It clamps the left propeller of a twin-motor drone to its motor and forms the nose of the hub. The shaft ends in an M5 × 0.8 left-hand stud, 16 mm long from the seat, so that the propeller's drag tightens the nut; the hub takes up 8 mm of it and is 20 mm across. The motor turns at up to 11,000 rpm with a peak torque of 0.42 N·m, which must pass by friction on the hub's faces: the motor's seat, 14 mm across, bears about 5 mm from the axis, and the nut about 7 mm. The controller brakes the motor for landing, which works to loosen the nut, so its thread gets removable thread lock each time it is fitted. Depot staff change propellers with simple hand tools, outdoors, in dust and dew. One is fitted to each aircraft, 600 a year.

At 11,000 rpm the nut must run true, and turning makes thread, face and nose in one clamping. Aluminium 6061-T6 keeps it light, and anodising protects it from dew.

The thread is 10.5 mm deep. The stud enters 8 mm, so it never bottoms before the hub is tight. The base is 23 mm across and covers the whole hub. From a 6 mm collar the nose narrows on a 45 mm arc to a 2 mm tip.

For tightening I drill two opposite blind holes in the collar, 3 mm wide and 6 deep, for a plain steel bar. They end about 2 mm short of the thread. At a friction of 0.2, each newton of clamping takes 0.13 N·mm for the thread's pitch, 0.52 on its flanks and 0.2 × 7 = 1.4 under the broad base, 2.05 N·mm in all. With 1 N·m on the bar the nut clamps with roughly 1 / 0.00205 = 490 N. The motor's seat then holds 490 × 0.2 × 0.005 = 0.49 N·m. The nut's face adds only what its thread can carry, 490 × 0.00065 = 0.32 N·m. Together they hold 0.81 N·m, nearly twice the motor's peak.

The part in FreeCAD (millimetres):

```python
"""Left-hand spinner nut."""

import math
import FreeCAD as App
import Part
from FreeCAD import Vector

STUD_D = 5
STUD_PITCH = 0.8
SPINNER_D, SPINNER_L, SPINNER_COLLAR, SPINNER_TIP, SPINNER_ARC = 23, 23, 6, 2, 45
SPINNER_THREAD, SPINNER_BORE = 10.5, 12.5
TOMMY_D, TOMMY_DEPTH, DRILL_POINT = 3, 6, 118  # two blind holes, square to the collar, for the bar that tightens it
TOMMY_AT = SPINNER_COLLAR / 2


def make_spinner_nut():
    r, core = SPINNER_D / 2, (STUD_D - STUD_PITCH) / 2
    points = [Vector(x, 0, z) for x, z in (
        (SPINNER_TIP / 2, SPINNER_L), (0, SPINNER_L), (0, SPINNER_BORE), (core, SPINNER_BORE), (core, SPINNER_THREAD), (STUD_D / 2, SPINNER_THREAD),
        (STUD_D / 2, 0), (r - 0.5, 0), (r, 0.5), (r, SPINNER_COLLAR))]
    start, end = points[-1], points[0]
    chord = end - start
    sagitta = SPINNER_ARC - math.sqrt(SPINNER_ARC**2 - (chord.Length / 2)**2)
    outward = Vector(chord.z, 0, -chord.x).normalize()
    middle = (start + end) * 0.5 + outward * sagitta
    arc = Part.Arc(start, middle, end).toShape()
    profile = Part.Wire(Part.makePolygon(points).Edges + [arc])
    nut = Part.Face(profile).revolve(Vector(0, 0, 0), Vector(0, 0, 1), 360)

    point_length = TOMMY_D / 2 / math.tan(math.radians(DRILL_POINT / 2))
    for side in (1, -1):
        bottom = Vector(side * (r - TOMMY_DEPTH), 0, TOMMY_AT)
        nut = nut.cut(Part.makeCylinder(TOMMY_D / 2, TOMMY_DEPTH + 1, bottom, Vector(side, 0, 0)))
        nut = nut.cut(Part.makeCone(TOMMY_D / 2, 0, point_length, bottom, Vector(-side, 0, 0)))
    return nut


result = make_spinner_nut()
Part.show(result)
```
